- Main part of the iron ring of a current transformer, 2,000 A to 1 A at 50 Hz, round a copper bar.
- Datum: the ring's centre.
- Two coils are already cast in one seamless resin block round the bar's opening. Tunnels of 19.4 mm (along the bar) x 17.4 mm (high) run through them across the bar, 107 mm long, centred 25.5 mm above and below.
- Each coil has 1,000 turns and needs about 6 V at 1 A, before the trip unit's burden.
- A separate stack closes the ring on one side, from 54 to 71 mm out and 68 mm high. In each end it has a slot, from 3.5 mm ahead of centre to 4 mm behind.
- M4 screws clamp the ring at its four corners, 62.5 mm out and 25.5 mm up or down.
- Room: 74 mm to each side; walls begin 15.5 mm behind centre.
- Indoors. 1,500 a year.

With the coils cast in one block, a closed ring could never be fitted. The core is therefore a C whose two long limbs slide through the tunnels from one side.

It is a stack of 0.5 mm electrical steel, stamped and interlocked, since thin sheets keep eddy currents small. The stack is 19 mm thick and the limbs 17 mm high, which leaves 0.2 mm all round in the tunnels. At rated current the flux density is 6 / (4.44 × 50 × 1,000 × 0.000323 m²) = 0.08 T before the burden, so ten times the current still gives only about 0.8 T.

Outside it measures 142 x 68 mm. The limbs have 108 mm free between the sides of the ring, 1 mm more than the block.

At the open end only the middle 7 mm of the stack runs on, as two tongues 17 mm square. They enter the closing stack's slots with one sheet of play, so flux crosses on broad faces and not only at butted edges. Holes of 4.5 mm at the corners let the M4 screws clamp the ring and these laps.

CAD program (FreeCAD, mm):

```python
"""Core."""

import FreeCAD as App
import Part
from FreeCAD import Vector

M4_CLEAR = 4.5
CORE_W = 142
CORE_H = 68
CORE_T = 19
CORE_LIMB = 17
LAMINATION = 0.5
CORE_LAP = 7
SIDES = (-1, 1)
LIMB_X = (CORE_W - CORE_LIMB) / 2
LIMB_Z = (CORE_H - CORE_LIMB) / 2


def centred_box(w, t, h, centre=Vector(0, 0, 0)):
    return Part.makeBox(w, t, h, centre - Vector(w / 2, t / 2, h / 2))


def core_ring():
    ring = centred_box(CORE_W, CORE_T, CORE_H)
    window = centred_box(CORE_W - 2 * CORE_LIMB, CORE_T, CORE_H - 2 * CORE_LIMB)
    holes = [
        Part.makeCylinder(M4_CLEAR / 2, CORE_T, Vector(sx * LIMB_X, -CORE_T / 2, sz * LIMB_Z), Vector(0, 1, 0))
        for sx in SIDES
        for sz in SIDES
    ]
    return ring.cut([window] + holes)


def make_yoke(play=LAMINATION):
    """Its outer packets lap the core's middle one at both corners, and the screws pass through all three"""
    limb = core_ring().common(centred_box(CORE_LIMB, CORE_T, CORE_H, Vector(LIMB_X, 0, 0)))
    laps = [
        centred_box(CORE_LIMB, CORE_LAP + play, CORE_LIMB + play, Vector(LIMB_X, play / 2, s * LIMB_Z))
        for s in SIDES
    ]
    return limb.cut(laps).removeSplitter()


result = core_ring().cut(make_yoke(play=0)).removeSplitter()
Part.show(result)
```
